Each drawer of a filing cabinet has a rail on its right wall that works the interlock; 80,000 a year. Two steel or zinc pins, about 6 mm in diameter and 12 mm long, reach toward the wall from bars 13.8 or 17.1 mm away. With the stop pin's axis at rest as datum, the lift pin is 24 mm higher and 7 mm further back. Pulling the drawer must raise the lift pin 14 mm within the first 35 mm, and hold it up for the whole 500 mm of travel, while the stop pin can't rise more than about 2 mm, though pushed up with 350 N. If another drawer has already raised the stop pin 14 mm, this drawer must be held within 3 mm against a 220 N tug. Four thread-forming 4 mm screws, 152 mm apart, come through the drawer's 0.8 mm wall, the first 38.5 mm behind the datum and 20 mm above it. Its hole is round; the other three are slots 9 mm long, so that the rail can grow and shrink. The pins rub dry.

Both pins can use one bar-shaped rail: the lift pin runs over it, the stop pin under it. Acetal slides well on dry metal, and at this number a mould pays.

The underside lies 5 mm above the stop pin's axis, 2 mm clear of the pin. The rail is 30 mm high, which puts its top 14 mm above the lift pin's resting underside. A 30 degree slope, 28 mm long, leads up to it. In front the nose is square and 13.8 mm high, so a raised stop pin meets a flat face and not the slope. The nose starts 2.5 mm behind the pin. At 523 mm the rail still carries the lift pin at full travel, and a slope at the tail lifts the pin when a drawer is put back in.

It is 11 mm thick and hollow, open toward the drawer, with 2.5 mm walls and 1 degree of draft. Four ribbed bosses, 8 mm across, take the screws and pull the long piece flat. Nose, underside and screws are to be tested at these loads.

The part in FreeCAD (millimetres):

```python
"""Ramp. A hollow rail, open toward the drawer wall. Its square nose meets a raised stop pin, its slope raises a lift pin, and the
two pins run under and over it for the whole travel. Its tail raises the lift pin when a drawer is put back in.
The origin is the rail's lower front corner at the drawer wall, 5.5 mm behind the resting stop pin's axis and 5 mm above it;
x runs back along the drawer, y up, z out from the wall"""

import math
import FreeCAD as App
import Part
from FreeCAD import Vector

RAMP_L = 523
RAMP_H = 30
RAMP_T = 11
RAMP_RUN = 28
RAMP_ANGLE = 30
RAMP_WALL = 2.5
RAMP_R = 1.5
DRAFT = 1
BOSS_D, BOSS_Y, BOSS_Z, BOSS_PITCH, BOSSES, RIB_T = 8, 33, 15, 152, 4, 1.5
PILOT = 3
RAMP_RISE = RAMP_RUN * math.tan(math.radians(RAMP_ANGLE))
RAMP_SCREWS = [Vector(BOSS_Y + n * BOSS_PITCH, BOSS_Z, 0) for n in range(BOSSES)]


def drafted(face, offset, height):
    """Solid on the face's offset outline, narrowing upward by the draft"""
    bottom = face.makeOffset2D(offset).Wires[0]
    top = face.makeOffset2D(offset - height * math.tan(math.radians(DRAFT))).Wires[0]
    return Part.makeLoft([bottom, top.translated(Vector(0, 0, height))], True, True)


nose, lean = RAMP_H - RAMP_RISE, RAMP_T * math.tan(math.radians(DRAFT))
corners = [(0, 0), (RAMP_L, 0), (RAMP_L, nose), (RAMP_L - RAMP_RISE, RAMP_H), (RAMP_RUN, RAMP_H), (0, nose)]
outline = Part.Face(Part.makePolygon([Vector(x, y, 0) for x, y in [*corners, corners[0]]]))
# shrinking the outline and growing it back rounds its corners
ramp = drafted(outline.makeOffset2D(-RAMP_R), RAMP_R, RAMP_T)

inside = drafted(outline, -RAMP_WALL, RAMP_T - RAMP_WALL)

# bosses, each tied to the walls by a rib
rib_points = [
    Vector(-RIB_T / 2, -BOSS_Z, 0),
    Vector(RIB_T / 2, -BOSS_Z, 0),
    Vector(RIB_T / 2 + lean, -BOSS_Z, RAMP_T),
    Vector(-RIB_T / 2 - lean, -BOSS_Z, RAMP_T),
]
rib = Part.Face(Part.makePolygon([*rib_points, rib_points[0]])).extrude(Vector(0, RAMP_H, 0))
# turned so that the cone's seam lies within the rib
boss = Part.makeCone(BOSS_D / 2, BOSS_D / 2 + lean, RAMP_T).rotated(Vector(0, 0, 0), Vector(0, 0, 1), 90)
hollow = inside.cut([shape.translated(p) for p in RAMP_SCREWS for shape in (rib, boss)])

# all edges but those at the open side
pockets = [
    pocket.makeFillet(RAMP_WALL / 4, [e for e in pocket.Edges if e.BoundBox.ZMax > 1])
    for pocket in hollow.Solids
]

pilot = Part.makeCone(PILOT / 2, PILOT / 2 + lean, RAMP_T)
pilots = [pilot.translated(p) for p in RAMP_SCREWS]

result = ramp.cut(pockets).cut(pilots)
Part.show(result)
```
